This piece closes the rear and left side of a kitchen machine 415 mm wide and 540 deep, and carries its lid hinge. Measure x from the machine's middle, y from its front, z from the bench. Another shell forms the front and right walls; a deck with a 3 mm skirt, 3 mm inside the outline, is welded on at z = 304; a base closes the rear below z = 82. Screws enter the rear from outside: M5 for the lid's bracket at x = ±142, z = 250 and 288, and for two body hinges at x = ±159 and ±181, z = 99. Two more pass through at x = 0, z = 250 and 288, into a post that presses outward with about 110 N at z = 89. A pressed-in M4 stud at x = 45 (right of the middle, seen from the front), z = 115, points inward and earths the casing. The left side holds a valve block by M5 screws (y = 110, z = 137; y = 197, z = 163) and a body screw (y = 15, z = 32). It must cool a pump and show its 26 mm oil glass at y = 410, z = 85. Splashes are daily; 2,000 a year.

Splashes and welding to the deck point to 304 stainless. I use 1.2 mm sheet, laser cut and folded into an L, so that one bend makes the rear left corner and only the two corners shared with the other shell need a weld.

Ledges 16 mm wide turn inward along the top, with mitred ends, and give the deck's skirt a flat to stand on. The rear wall stops at z = 86, clear of the base. The post presses just above that free edge, so I fold a third 16 mm ledge there to stiffen it.

Nobody can hold a nut behind the outer rear screws, so their eight holes are 6.4 mm for pressed-in M5 nuts. The middle pair are 6.5 mm clearance holes. A 4 mm hole takes the earth stud.

For the pump, the left side has 22 slots near the top and a grille of 52 upright ones lower down, so warm air can rise through. One grille slot is widened to 11 mm in front of the oil glass.

CAD program (FreeCAD, mm):

```python
"""Rear casing."""

import FreeCAD as App
import Part
from FreeCAD import Vector
from math import copysign, sqrt

WIDTH, DEPTH, FOOT_H, CASE_TOP = 415, 540, 20, 304
SKIN, SKIN_R, LEDGE, MITRE_GAP = 1.2, 1.2, 16, 0.5
VENT, VENT_PITCH, VENT_COUNT, VENT_AT = (30, 5), (39.5, 11.5), (11, 2), (265, 273)
GRILLE, GRILLE_PITCH, GRILLE_COUNT, GRILLE_AT = (5.5, 32.5), (10.2, 36), (13, 4), (407, 109)
OIL_WINDOW, OIL_WINDOW_AT = (32.5, 11), (407, 91)  # a wider slot in the left grille, before the pump's sight glass
CASE_SCREW_Y = 15
CASE_SCREW_Z = 32
CLEAR = {3: 3.4, 4: 4.5, 5: 5.5, 6: 6.6, 8: 9}
CLINCH = {3: (4.2, 6.3, 1.5), 5: (6.4, 8.7, 2)}  # shank, body, height
TIP_Z = 84
TIP_GAP = 2
BUTT_X = 170
BUTT_PITCH = (22, 30)
BUTT_SCREWS = {side: [(s * BUTT_X + x * BUTT_PITCH[0] / 2, TIP_Z + z * BUTT_PITCH[1] / 2) for s in (-1, 1) for x in (-1, 1)] for side, z in (("base", -1), ("body", 1))}
PLATE_ROWS = (250, 288)
PLATE_SCREWS = [(x, z) for x in (-142, 0, 142) for z in PLATE_ROWS]
MANIFOLD_AT = (165, 150)
MANIFOLD_SCREWS = [(-32, -13), (55, 13)]
BOND_AT = (45, 115)

X, Y, Z = Vector(1, 0, 0), Vector(0, 1, 0), Vector(0, 0, 1)


def strip(u, v, corner, legs, t, r):
    """Section of sheet t thick, bent to the inside radius r, with two legs from its outside corner.

    The section lies in the plane of the axes u and v.
    """
    (x, y), (dx, dy) = corner, legs
    sx, sy, bend = copysign(1, dx), copysign(1, dy), r + t

    def at(a, b):
        return u * (x + a) + v * (y + b)

    outer = bend - bend * sqrt(0.5)
    inner = bend - r * sqrt(0.5)
    edges = [
        Part.LineSegment(at(dx, 0), at(sx * bend, 0)),
        Part.Arc(at(sx * bend, 0), at(sx * outer, sy * outer), at(0, sy * bend)),
        Part.LineSegment(at(0, sy * bend), at(0, dy)),
        Part.LineSegment(at(0, dy), at(sx * t, dy)),
        Part.LineSegment(at(sx * t, dy), at(sx * t, sy * bend)),
        Part.Arc(at(sx * t, sy * bend), at(sx * inner, sy * inner), at(sx * bend, sy * t)),
        Part.LineSegment(at(sx * bend, sy * t), at(dx, sy * t)),
        Part.LineSegment(at(dx, sy * t), at(dx, 0)),
    ]
    return Part.Face(Part.Wire([e.toShape() for e in edges]))


def side_slot(at, length, width, along):
    """Slot through the side wall, centred in y and z."""
    c = Vector(-WIDTH / 2 - 2 * SKIN, *at)
    a = along * ((length - width) / 2)
    b = along.cross(X) * (width / 2)
    tip = along * (length / 2)
    edges = [
        Part.LineSegment(c - a - b, c + a - b),
        Part.Arc(c + a - b, c + tip, c + a + b),
        Part.LineSegment(c + a + b, c - a + b),
        Part.Arc(c - a + b, c - tip, c - a - b),
    ]
    return Part.Face(Part.Wire([e.toShape() for e in edges])).extrude(X * (4 * SKIN))


def side_hole(at, radius):
    """Round hole through the side wall, in y and z."""
    return Part.makeCylinder(radius, 4 * SKIN, Vector(-WIDTH / 2 - 2 * SKIN, *at), X)


def rear_hole(at, radius):
    """Round hole through the rear wall, in x and z."""
    return Part.makeCylinder(radius, 4 * SKIN, Vector(at[0], DEPTH - 2 * SKIN, at[1]), Y)


def grid(at, pitch, count):
    """Points of a centred grid, by column and row."""
    return {
        (i, j): (at[0] + (i - (count[0] - 1) / 2) * pitch[0], at[1] + (j - (count[1] - 1) / 2) * pitch[1])
        for i in range(count[0])
        for j in range(count[1])
    }


def side_cuts():
    """Openings of the side wall, in y and z."""
    vents = grid(VENT_AT, VENT_PITCH, VENT_COUNT).values()
    # the oil window takes the place of one grille slot
    grille = [p for place, p in grid(GRILLE_AT, GRILLE_PITCH, GRILLE_COUNT).items() if place != (6, 1)]
    manifold = [(MANIFOLD_AT[0] - x, MANIFOLD_AT[1] - y) for x, y in MANIFOLD_SCREWS]
    return (
        [side_slot(p, *VENT, Y) for p in vents]
        + [side_slot(p, GRILLE[1], GRILLE[0], Z) for p in grille]
        + [side_hole((CASE_SCREW_Y, CASE_SCREW_Z), CLEAR[5] / 2 + 0.5)]
        + [side_slot(OIL_WINDOW_AT, *OIL_WINDOW, Z)]
        + [side_hole(p, CLEAR[5] / 2 + 0.25) for p in manifold]
    )


def rear_cuts():
    """Openings of the rear wall, in x and z."""
    clinched = [p for p in PLATE_SCREWS if p[0]] + BUTT_SCREWS["body"]
    return (
        [rear_hole(p, CLINCH[5][0] / 2) for p in clinched]
        + [rear_hole((0, z), CLEAR[5] / 2 + 0.5) for z in PLATE_ROWS]
        + [rear_hole(BOND_AT, 2)]
    )


def casing_half():
    """The rear wall and one side, each with a mitred ledge for the deck."""
    x, y, bend = WIDTH / 2, DEPTH / 2, SKIN + SKIN_R
    section = strip(X, Y, (-x, DEPTH), (WIDTH - SKIN, SKIN - DEPTH), SKIN, SKIN_R)
    half = section.translated(Z * FOOT_H).extrude(Z * (CASE_TOP - bend - FOOT_H))
    for turn, out, length in ((180, x, y), (90, y, x)):
        end = length - bend - MITRE_GAP
        outline = [(out, -end), (out, end), (out - bend, end), (out - LEDGE, end - LEDGE + bend), (out - LEDGE, LEDGE - bend - end), (out - bend, -end), (out, -end)]
        mitre = Part.Face(Part.makePolygon([Vector(a, b, 0) for a, b in outline])).extrude(Z * CASE_TOP)
        ledge = (
            strip(X, Z, (out, CASE_TOP), (-LEDGE, -5), SKIN, SKIN_R)
            .translated(Y * -length)
            .extrude(Y * (2 * length))
            .common(mitre)
        )
        half = half.fuse(ledge.rotated(Vector(0, 0, 0), Z, turn).translated(Y * y))
    return half.removeSplitter()


foot, bend = TIP_Z + TIP_GAP, SKIN + SKIN_R
casing = casing_half().cut(rear_cuts() + side_cuts())

# below the hinges the base closes the rear
casing = casing.cut(
    Part.makeBox(
        WIDTH, 2 * (bend + TIP_GAP), TIP_Z,
        Vector(-WIDTH / 2, DEPTH - bend - TIP_GAP, foot + bend - TIP_Z),
    )
)

# a ledge stiffens the wall's lower edge, where the strut post leans on it
reach = WIDTH / 2 - bend - TIP_GAP
casing = casing.fuse(
    strip(Y, Z, (DEPTH, foot), (-LEDGE, 5), SKIN, SKIN_R)
    .translated(X * -reach)
    .extrude(X * (2 * reach))
)

result = casing.removeSplitter()
Part.show(result)
```
